- Holds one rotor blade and turns on a fixed spindle to set its pitch.
- Datum: distance from the mast's axis, along the blade.
- Spindle: 10 mm, ending at 81.
- On it sit two bearings 10 × 26 × 8, at 30 to 38 and 73 to 81, and a thrust bearing 10 × 24 × 9 at 63 to 72. The thrust bearing takes the pull.
- Blade root: 18 mm thick, 36 wide, rounded, reaching 18 mm inward from its bolt at 108. It must fold back for transport.
- The blade's bolt runs in two bushes of 12 mm, made for a width of 32 mm.
- A pitch arm seats 14.5 mm from the axis on the leading side, with M3 screws at 43 and 51.
- Load: 4.6 kN of pull at the bolt, 4.9 at the thrust bearing.
- Outdoors. 600 a year.

The pull runs from the bolt through two cheeks to the thrust bearing, so the grip is a tube with a fork at its end. I turn and bore it from 7075 bar, then mill the fork.

A web from 38 to 63 does three jobs. It backs the thrust bearing, stops the inner bearing and gives the pitch arm's screws 7 mm of thread. The flat for the arm leaves only 1.5 mm over the inner bearing, so no screw goes there.

The body is 32 mm across and grows to 35 at the fork. The bore has to pass the outer 26 mm bearing from the fork's end, so it thins the cheeks to just under 3 mm at the middle of the bolt. Two cheeks of 12 × 2.85 mm then bear 4.6 kN at 67 MPa, which 7075 takes.

The slot is 18.1 mm wide, open at both sides and starts at 86, so the blade's root can swing round in it.

The model, in CadQuery:

```python
"""Main grip."""

import cadquery as cq

BEARINGS = {6002: (15, 32, 9), 6001: (12, 28, 8), 6000: (10, 26, 8), 6806: (30, 42, 7), "F6800": (10, 19, 5), "F688": (8, 16, 5), 688: (8, 16, 5), 685: (5, 11, 5)}  # ISO 15
MAIN_THRUST = (10, 24, 9)
LEAD_IN = 0.5
M7 = 0.01
GRIP_D, GRIP_FROM, GRIP_WEB_END, FORK_FROM, BLADE_BOLT_R, GRIP_TO = 32, 30, 63, 86, 108, 124
GRIP_FORK_D = 35
GRIP_FLARE = (66, 76)
GRIP_FLAT = 16
ARM_FLAT = 14.5
ARM_SCREWS = (43, 51)
FORK_BUSH_D = 12
GRIP_WEB_D = 15
OUTER_BEARING_FROM = GRIP_WEB_END + MAIN_THRUST[2] + 1
SPINDLE_HALF = OUTER_BEARING_FROM + BEARINGS[6000][2]
ROOT_T = 18


def main_grip_blank():
    """Along z, measured from the mast; x points to the leading edge."""
    _, race, width = BEARINGS[6000]
    room = MAIN_THRUST[1] + 0.3
    outside = [(GRIP_D - 2, GRIP_FROM), (GRIP_D, GRIP_FROM + 2), (GRIP_D, GRIP_FLARE[0]), (GRIP_FORK_D, GRIP_FLARE[1]), (GRIP_FORK_D, GRIP_TO - 6), (GRIP_FORK_D - 4, GRIP_TO)]
    bore = [(race + 1, GRIP_FROM), (race - M7, GRIP_FROM + LEAD_IN), (race - M7, GRIP_FROM + width), (GRIP_WEB_D, GRIP_FROM + width),
            (GRIP_WEB_D, GRIP_WEB_END), (room, GRIP_WEB_END), (room, OUTER_BEARING_FROM - 2), (race, OUTER_BEARING_FROM - 1),
            (race, SPINDLE_HALF + 1), (race + 0.3, SPINDLE_HALF + 2), (race + 0.3, GRIP_TO)]
    blank = (
        cq.Workplane("XZ")
        .polyline([(d / 2, z) for d, z in outside + bore[::-1]])
        .close()
        .revolve(360, (0, 0, 0), (0, 1, 0))
    )
    relief = cq.Workplane("XY", origin=(0, 0, GRIP_FROM + width)).circle((race - 3) / 2).extrude(0.5)
    return blank.cut(relief)  # the web touches the outer ring only


def fork_cutter(y, width, height):
    """A rounded block across the grip, centred on its outer end."""
    return (
        cq.Workplane("XY", origin=(0, y, GRIP_TO))
        .box(2 * GRIP_D, width, height)
        .edges("|X")
        .fillet(4.5)
    )


grip = main_grip_blank().cut(fork_cutter(0, ROOT_T + 0.1, 2 * (GRIP_TO - FORK_FROM)))
for y in (GRIP_FLAT + 5, -GRIP_FLAT - 5):
    grip = grip.cut(fork_cutter(y, 10, 2 * (GRIP_TO - BLADE_BOLT_R + 13)))

arm_seat = cq.Workplane("XY", origin=(ARM_FLAT + 2, 0, GRIP_FROM)).box(4, GRIP_D, 2 * (ARM_SCREWS[1] + 5.2 - GRIP_FROM))
bush_hole = cq.Workplane("XZ", origin=(0, 0, BLADE_BOLT_R)).circle(FORK_BUSH_D / 2).extrude(GRIP_FORK_D / 2, both=True)
screw_holes = cq.Workplane("YZ").pushPoints([(0, z) for z in ARM_SCREWS]).circle(3 / 2).extrude(ARM_FLAT)

result = grip.cut(arm_seat).cut(bush_hole).cut(screw_holes)
```
